Job: hold the plastic skirt of an indoor robot to its steel base plate, at eight places round the rounded corners. 2,400 a year.

The skirt is 3 mm thick and upright, and its inside is a hollow curve of 166 mm radius wherever a bracket stands. Its M4 screws come in from outside, 19 and 43 mm above the plate's top. The plate has M5 threads 19 and 32 mm inboard of the skirt's inner face. Screws must go in from outside and from above only, as nobody can reach behind with a spanner once the electronics are in.

If someone shoves or pulls the robot by its skirt, assume that 100 N lands on one bracket at its upper screw, inward or outward. The floor is mopped, so expect some damp.

A simple angle does this, laser-cut from S235, folded once, tumbled and powder-coated. The upright leg is 51 mm high with two tapped M4 holes, so nothing has to be held from behind. The foot is 40 mm long with two 5.5 mm holes.

Thickness follows from the shove. 100 N at 43 mm gives 100 × 41 = 4,100 N mm about the middle of the foot. The weakest section is at the foot's first hole, where 8.5 mm of width remains. With 4 mm sheet that is 181 MPa, under the 235 MPa yield; with 3 mm it would be about 325. The 4 mm also give the M4 threads more than five turns.

The leg is flat but the skirt is curved. At 14 mm wide, its two edges touch the curve and the middle stands off only 0.15 mm, so the screws don't distort the skirt. A 40 mm leg would leave 1.2 mm.

The model, in build123d:

```python
"""Skirt bracket. y is up, from the plate's top; z = 0 is the leg's face toward the skirt, and the foot runs inboard along -z."""

from build123d import *

CLEAR = {3: 3.4, 4: 4.5, 5: 5.5, 6: 6.6, 8: 9}  # clearance holes, ISO 273 medium
SHEET, BEND_R = 3, 3  # defaults of the two functions below; this bracket is 4 thick, with a 4 mm inner radius
BRACKET_W = 14
BRACKET_T = 4
BRACKET_H = 51
BRACKET_HOLES = (19, 43)
BRACKET_FOOT, BRACKET_FOOT_HOLES = 40, (19, 32)


def bent(plane, *corners, t=SHEET, r=BEND_R):
    """The section of a bent sheet, from the corners of its middle line."""
    points = [Vector(*p) for p in corners]
    ways = [(q - p).normalized() for p, q in zip(points, points[1:])]
    normals = [Vector(-w.Y, w.X) for w in ways]
    mitres = [normals[0], *[(m + n) / (1 + m.dot(n)) for m, n in zip(normals, normals[1:])], normals[-1]]
    left, right = ([p + m * (side * t / 2) for p, m in zip(points, mitres)] for side in (1, -1))
    face = Face(Wire.make_polygon(left + right[::-1]))
    for k in range(1, len(points) - 1):
        inner, outer = (left[k], right[k]) if ways[k - 1].cross(ways[k]).Z > 0 else (right[k], left[k])
        for point, radius in ((inner, r), (outer, r + t)):
            face = face.fillet_2d(radius, [face.vertices().sort_by_distance(point)[0]])
    return plane * face


def drills(d, places, depth=2 * SHEET + 2):
    """Holes through a sheet that lies within half the depth of each place."""
    return [Solid.make_cylinder(d / 2, depth, Plane(p * Pos(0, 0, -depth / 2))) for p in places]


t = BRACKET_T
with BuildPart() as bracket:
    extrude(bent(Plane.ZY, (-BRACKET_FOOT, t / 2), (-t / 2, t / 2), (-t / 2, BRACKET_H), t=t, r=t), BRACKET_W / 2, both=True)
    add(drills(4, [Pos(0, h) for h in BRACKET_HOLES], 3 * t) + drills(CLEAR[5], [Pos(0, 0, -u) * Rot(90, 0, 0) for u in BRACKET_FOOT_HOLES], 3 * t), mode=Mode.SUBTRACT)

result = bracket.part
```
